The part must cover both live holes of a household socket, give way to a plug, and refuse a probe in one hole.

It slides 5.5 mm in +y on two rails, 1 mm wide, at x = ±4.4. Their tops are z = 0, the origin is the socket's axis, and plugs come from +z.
- Holes: 5.5 mm, at x = ±9.5, y = 0. Pins: 4.8 mm.
- Tray floor at z = -0.5, with teeth 0.35 mm high from y = 3.6, at 9.9 to 14.9 mm either side. Roof at z = 7.1 from y = -3.6 to 9, at 4.8 to 14.3 mm either side; 5.8 elsewhere. Roof teeth 0.35 mm deep also start at y = 3.6.
- Side walls at x = ±14.3. Guide ribs at x = ±5.85, from y = 9.2 on. Fixed screens outside x = ±6, from y = -4.2 to -3.
- A fixed tube, 6.8 mm across, stands on the axis.
- Two fixed ribs beside the spring, at 2.05 to 3.25 mm either side, end the travel; they start at y = 15.95.
- A coil spring, 3.5 mm across, pushes from y = 17 with 0.6 to 1.8 N; it is 11.6 mm long at rest.

Damp air. 100,000 a year.

Two wings, joined by a slider, cover the holes completely: each spans 5.2 to 13.9 mm from the axis and starts at y = -2.75, the hole's edge. After 5.5 mm of travel that edge is at 2.75, clear of a pin's 2.4 mm radius.

The wings carry ramps of 50 degrees. With the spring at 1.8 N and a friction of 0.3, two pins open them with about 5 N. It would lock near 0.46, so the ramps must stay smooth.

The wings reach far outside the rails. One pin therefore tips the part, and the wing's back edge, at y = 3.3, meets a tooth after 0.3 mm. Level, it clears the floor teeth by 0.15 mm.

The slider is 11.2 mm wide and 5.1 mm high. One fork runs along the tube, and its closed end is the rest stop; the other holds the spring. PBT-GF30 takes up little water, so that 0.15 mm lasts. It moulds in a straight pull.

The model, in build123d:

```python
"""Shutter."""

from build123d import *

DRAFT = 0.6
UPWARD = (Align.CENTER, Align.MIN)
HOLE_D = 5.5
BOSS_R = 3.4
SHUTTER_W = 27.8
SHUTTER_EDGE = -HOLE_D / 2
RAMP_END, RAMP_H, WING_IN, WING_END = 2.2, 6.2, 5.2, 3.3  # ramps of 50 degrees: a plug opens it with 5 N, or 15 N at a friction of 0.4
SLIDER_W, SLIDER_H, SLIDER_FROM, SLIDER_TO = 11.2, 5.1, -7, 10.4
SPRING_D = 3.5
SPRING_FROM = 5.4

with BuildPart() as shutter:
    with BuildSketch(Plane.YZ.offset(WING_IN), Plane.YZ.offset(-SHUTTER_W / 2)):  # wings: the plug's pins slide down their ramps
        Polygon((SHUTTER_EDGE, 0), (WING_END, 0), (WING_END - 0.06, RAMP_H), (RAMP_END, RAMP_H), (SHUTTER_EDGE, 0.4), align=None)
    extrude(amount=SHUTTER_W / 2 - WING_IN)
    with BuildSketch():
        with Locations((0, SLIDER_FROM)):
            Rectangle(SLIDER_W, SLIDER_TO - SLIDER_FROM, align=UPWARD)
    extrude(amount=SLIDER_H, taper=DRAFT)
    with BuildSketch():  # forks round the fixed tube and round the spring
        with Locations((0, BOSS_R - 10)):
            SlotOverall(20, 2 * BOSS_R + 0.4, rotation=90)
        with Locations((0, SPRING_FROM)):
            Rectangle(SPRING_D + 0.4, 10, align=UPWARD)
    extrude(amount=SLIDER_H, taper=-DRAFT, mode=Mode.SUBTRACT)

result = shutter.part
```
